- Encloses a drone's arm where it leaves the body, and carries the rubber seal that closes the canopy's opening round it.
- Datum: aircraft centre, x outward along the arm's axis.
- Arm: round tube, 30 mm outside, running right through.
- The frame's clamp ends at x 154 and the frame plates at x 157.
- The seal sits from x 161 to 169. Its opening is 47.2 mm square with R10 corners, and it must grip.
- The folding hinge, 41 mm across, begins at x 240.
- No structural load; vibration, crop spray, mud and daily rinsing.
- It goes onto the tube from the body's end.
- Yearly need: 1,200.

The part has to turn a square seal seat into a round tube, and 1,200 a year justifies a small mould. Glass-filled nylon with a 1.8 mm wall is stiff enough to hold the seal's shape.

It runs from x 158, just clear of the plates, to the hinge at 240. The seat starts 48 mm square and falls to 47.2 mm at x 172, so the seal is stretched by a few tenths and grips. From there the section shrinks to 34 mm with 16 mm corners, nearly round. Everything narrows the same way, so the core pulls out of the wide end without slides.

The last 6 mm closes in to a bore that tapers from 30.3 mm to 30.15 mm at the hinge. It centres the fairing on the tube and gives the adhesive a land.

The part in CadQuery (millimetres):

```python
"""Root fairing."""

import cadquery as cq

SOCKET_D = 30.15
HINGE_R = 302
FORK_END = -62
FAIRING_X, FAIRING_WALL, FAIRING_SEAT = (158, 172, HINGE_R + FORK_END), 1.8, 6
FAIRING_SECTIONS = ((48, 10), (47.2, 10), (34, 16))  # across, corner radius


def fairing_body(by=0):
    sections = [
        cq.Sketch()
        .rect(across - 2 * by, across - 2 * by)
        .vertices()
        .fillet(radius - by)
        .reset()
        .moved(cq.Location((0, 0, x)))
        for x, (across, radius) in zip(FAIRING_X, FAIRING_SECTIONS)
    ]
    return cq.Workplane("YZ").placeSketch(*sections).loft(ruled=True)


end = FAIRING_X[-1]
seat = (
    cq.Workplane("XY")
    .polyline([
        (end - FAIRING_SEAT, 0),
        (end - FAIRING_SEAT, (SOCKET_D + 0.15) / 2),
        (end, SOCKET_D / 2),
        (end, 0),
    ])
    .close()
    .revolve(360, (0, 0, 0), (1, 0, 0))
)
room = (
    fairing_body(FAIRING_WALL)
    .cut(cq.Workplane("XY").box(FAIRING_SEAT, 40, 40).translate((end - FAIRING_SEAT / 2, 0, 0)))
    .union(seat)
)
fairing = fairing_body().cut(room)

result = fairing
```
